This shaft carries torque from a gearmotor into one end of a roller brush, 43 N m in work and 100 at peak, at up to 300 rpm. Measure from the roller's end face toward the motor. A rubber coupling, 30 mm bore, keyed, fills the roller from −60 to 0 mm. A 6206 ball bearing, 30 x 62 x 16, sits from 64 to 80 mm in a fixed housing. The motor's hollow shaft, also 30 mm and keyed, starts at 80 and is 75 mm deep. Keys are 8 x 7 x 32. The aluminium roller is 2.1 m long, grows in the sun and must be free to move a few millimetres along the shaft without pushing on the bearing. Dusty, sometimes wet. One per machine, 60 a year.

The growth decides the coupling end. A 2.1 m aluminium roller gains 1 to 2 mm over its steel frame on a hot day, so the 30 mm journal slides in the coupling and isn't clamped. It reaches 52 mm in, and the 38 mm collar starts only 10 mm outside the roller's face, which leaves that much travel.

The collar ends at 64 mm and is the bearing's shoulder. The motor's hollow shaft closes up behind the bearing at 80 mm. The bearing's seat is 30.01 mm for a light press, while the sliding journals are 29.98. The shaft ends at 140 mm, 60 mm inside the motor.

Each end has a keyseat 4 mm deep. At 100 N m a key carries 6.7 kN on 24 x 3 mm, or 93 MPa, which C45 takes without hardening. The stub is turned in two chuckings, 192 mm long, keyseated and zinc plated. The bearing's seat is masked from the zinc: 8 µm of it would add 16 µm to the diameter, and k5 allows only 2 to 11 µm over 30 mm. The sliding journals are turned 16 µm under size, so that they measure 29.98 mm once plated.

The part in FreeCAD (millimetres):

```python
"""Drive stub."""

import FreeCAD as App
import Part
from FreeCAD import Vector

HANGER_X = 2210
CORE_L = 2110
CORE_START = 45
PLUG_FLANGE_T = 5
JOURNAL_D, COLLAR_D = 30, 38
COUPLING_GRIP = 52
END_FLOAT = 10
BRUSH_END = CORE_START + CORE_L + PLUG_FLANGE_T
KEY, KEY_SEAT, KEY_TIGHT = (8, 7, 32), 4, 0.03  # DIN 6885 A in a P9 seat
HOUSING_L = 70
BEARING = (30, 62, 16)
GEAR_PILOT_L = 5
DRIVE_COLLAR_L = HANGER_X + HOUSING_L / 2 - GEAR_PILOT_L - BEARING[2] - BRUSH_END
DRIVE_STUB_L = 140
KEY_FROM_END = 22


def turned(profile):
    """A half section of (radius, z) corners, ready to revolve about z."""
    points = [Vector(r, 0, z) for r, z in profile]
    return Part.Face(Part.makePolygon(points + [points[0]]))


def drive_profile():
    """Half section of the drive stub, from the end in the coupling. The ball bearing's seat is k5."""
    r, seat = JOURNAL_D / 2 - 0.01, DRIVE_COLLAR_L + BEARING[2]
    return [(r - 1, -COUPLING_GRIP), (r, 1 - COUPLING_GRIP), (r, END_FLOAT), (COLLAR_D / 2, END_FLOAT), (COLLAR_D / 2, DRIVE_COLLAR_L),
            (r + 0.015, DRIVE_COLLAR_L), (r + 0.015, seat), (r, seat + 0.5), (r, DRIVE_STUB_L - 1), (r - 1, DRIVE_STUB_L)]


DRIVE_KEY_ZS = (DRIVE_STUB_L - KEY_FROM_END, KEY_FROM_END - COUPLING_GRIP)


def keyseats(zs):
    x = JOURNAL_D / 2 - KEY_SEAT
    r = (KEY[0] - KEY_TIGHT) / 2
    end = (KEY[2] - KEY_TIGHT) / 2
    h = end - r
    seats = []
    for z in zs:
        a, b = Vector(x, r, z - h), Vector(x, r, z + h)
        c, d = Vector(x, -r, z + h), Vector(x, -r, z - h)
        slot = Part.Wire([
            Part.LineSegment(a, b).toShape(),
            Part.Arc(b, Vector(x, 0, z + end), c).toShape(),
            Part.LineSegment(c, d).toShape(),
            Part.Arc(d, Vector(x, 0, z - end), a).toShape(),
        ])
        seats.append(Part.Face(slot).extrude(Vector(KEY[1], 0, 0)))
    return seats


seats = keyseats(DRIVE_KEY_ZS)
profile = turned([(0, -COUPLING_GRIP), *drive_profile(), (0, DRIVE_STUB_L)])
piece = profile.revolve(Vector(0, 0, 0), Vector(0, 0, 1), 360)
for seat in seats:
    piece = piece.cut(seat)

result = piece
Part.show(result)
```
